Close the rear of a sheet-steel cabinet in a workbench, and stiffen it against racking. All places count from the middle of the cabinet's lower rear edge, y forward, z up.

- The cabinet's side walls have their inner faces at x = ±249, and the roof its underside at z = 454. All three start at y = 2.
- A floor pan 498 mm wide stands at y = 1 and forward, from z = 0 to 18; its rear flange faces this panel.
- In half of the cabinets, a lock guide 96 mm wide stands against the inner face at the middle, over nearly the full height. It can pull forward with 300 N.
- The rear is visible and should be plain.
- Dry rooms.
- 2,000 a year, two to a bench.

A flat panel with flanges on three sides fits inside the walls and roof and can be spot welded to them. It is 1 mm DC01, laser-cut, folded and powder coated with the cabinet.

The flanges are 15 mm deep. As the walls start at y = 2, 13 mm of each flange laps them, enough for the welding tongs. The panel's lower edge has no flange: it lies flat against the floor pan's own.

The side flanges run only from z = 21 to 434. Below that they would hit the floor pan, which fills the full width up to z = 18. At each end of them a 3 mm relief runs 3 mm into the panel, so that the bend doesn't tear the sheet. Above and below the reliefs the panel is 496 mm wide and clears the walls.

The model, in CadQuery:

```python
"""Back."""

import cadquery as cq

BOX_W = 500
BOX_H = 455
RELIEF, RELIEF_AT = 3, 19.5  # bend reliefs in the back; their middles count from the cabinet's top and bottom
THIN = 1
FLANGE = 15
INNER_W, ROOF_Z = BOX_W - 2 * THIN, BOX_H - THIN

half = INNER_W / 2 - THIN

# back sheet, folded forward at the top
back = (
    cq.Workplane("XY")
    .box(2 * half, FLANGE, ROOF_Z, centered=(True, False, False))
    .edges("|X and <Y and >Z")
    .fillet(2 * THIN)
)
back_inside = (
    cq.Workplane("XY", origin=(0, THIN, 0))
    .box(2 * half, FLANGE, ROOF_Z - THIN, centered=(True, False, False))
    .edges("|X and <Y and >Z")
    .fillet(THIN)
)
back = back.cut(back_inside)

# bend reliefs, and the strips between them
relief_plane = cq.Workplane("XZ", origin=(0, 0, BOX_H / 2))
reliefs = (
    relief_plane
    .rarray(2 * half, BOX_H - 2 * RELIEF_AT, 2, 2)
    .slot2D(2 * RELIEF, RELIEF)
    .extrude(-THIN)
)
strips = (
    relief_plane
    .pushPoints([(-half, 0), (half, 0)])
    .rect(2 * THIN, BOX_H - 2 * RELIEF_AT)
    .extrude(-THIN)
)
back = back.cut(reliefs).cut(strips)

# side flanges, between the reliefs
flange_h = BOX_H - RELIEF - 2 * RELIEF_AT
flanges = (
    cq.Workplane("XY", origin=(0, 0, BOX_H / 2))
    .box(INNER_W, FLANGE, flange_h, centered=(True, False, True))
    .edges("|Z and <Y")
    .fillet(2 * THIN)
)
flanges_inside = (
    cq.Workplane("XY", origin=(0, THIN, BOX_H / 2))
    .box(INNER_W - 2 * THIN, FLANGE, flange_h, centered=(True, False, True))
    .edges("|Z and <Y")
    .fillet(THIN)
)

result = back.union(flanges.cut(flanges_inside))
```
